What a magnet grips and what a hand pulls should be one piece on this guard door. The door is a 5 mm plastic sheet; the magnet sits in a fixed block behind its free edge.

Set x = 0 at the free edge, pointing to the hinges, y = 0 at the door's inner face, pointing into the guard, and z = 0 at the magnet's height. The block's face is at y = 1.5 and covers x = -4 to 21; the 8 mm magnet in it is centred at x = 8.5. The jamb's side face is at x = -4, so whatever passes round the door's edge has to fit in that gap. The door has holes for M3 bolts at x = 28, z = ±9, with nuts on the inside.

The magnet holds with about 16 N. Count on 20 N from the hand, sideways as well. Daily wiping with 70% ethanol; 150 pieces a year.

The piece must attract a magnet and survive ethanol without paint, so it is ferritic stainless 430. Sheet of 1.5 mm fills the space between door and block. It is laser-cut and bent once, which needs no tool.

A flat of 34 x 30 mm lies on the door's inner face and covers the magnet. At the door's edge the sheet turns 90 degrees and comes out to the front. It passes 1.5 mm from the door's edge and 1 mm from the jamb. The tab stands 16.5 mm proud of the door's outside, enough for fingertips. It is at the magnet's height and only 11 mm beside it, so the pull breaks the magnet's hold without first bending the door.

With 20 N sideways at the tip, the weakest section is between the two 3.4 mm holes, where 23.2 mm of width remains: 20 x 22 / 8.7 mm³ = 51 MPa, far below yield. The four outer corners are rounded to 4 mm, which on the tab spares the fingers.

The model, in CadQuery:

```python
"""Strike. Here x starts at the guard's middle, so the door's free edge is at x = -181; y and z are as in the brief."""

import cadquery as cq

CLEAR = {3: 3.4, 4: 4.5, 5: 5.5, 6: 6.6, 8: 9}
SHEET, BEND_R = 1.5, 1.5
GUARD_W = 400
JAMB = 15
GX = GUARD_W / 2
GATE_LEFT = JAMB + 4 - GX
KEEPER = (25, 20, 30)
KEEPER_PITCH = 18
STRIKE_L = 34
STRIKE_TAB = 20
STRIKE_R = 4
STRIKE_SCREW_X = -153

KEEPER_ZS = (-KEEPER_PITCH / 2, KEEPER_PITCH / 2)

strike = (
    cq.Workplane("XY")
    .moveTo(GATE_LEFT + STRIKE_L, 0)
    .lineTo(GATE_LEFT, 0)
    .tangentArcPoint((GATE_LEFT - BEND_R, -BEND_R), relative=False)
    .vLine(-STRIKE_TAB)
    .hLine(-SHEET)
    .vLine(STRIKE_TAB)
    .tangentArcPoint((GATE_LEFT, SHEET), relative=False)
    .hLine(STRIKE_L)
    .close()
    .extrude(KEEPER[2] / 2, both=True)
    .edges("(|Y and >X) or (|X and <Y)")
    .fillet(STRIKE_R)
)

screws = (
    cq.Workplane("XZ")
    .pushPoints([(STRIKE_SCREW_X, z) for z in KEEPER_ZS])
    .circle(CLEAR[3] / 2)
    .extrude(-2 * SHEET)
)

result = strike.cut(screws)
```
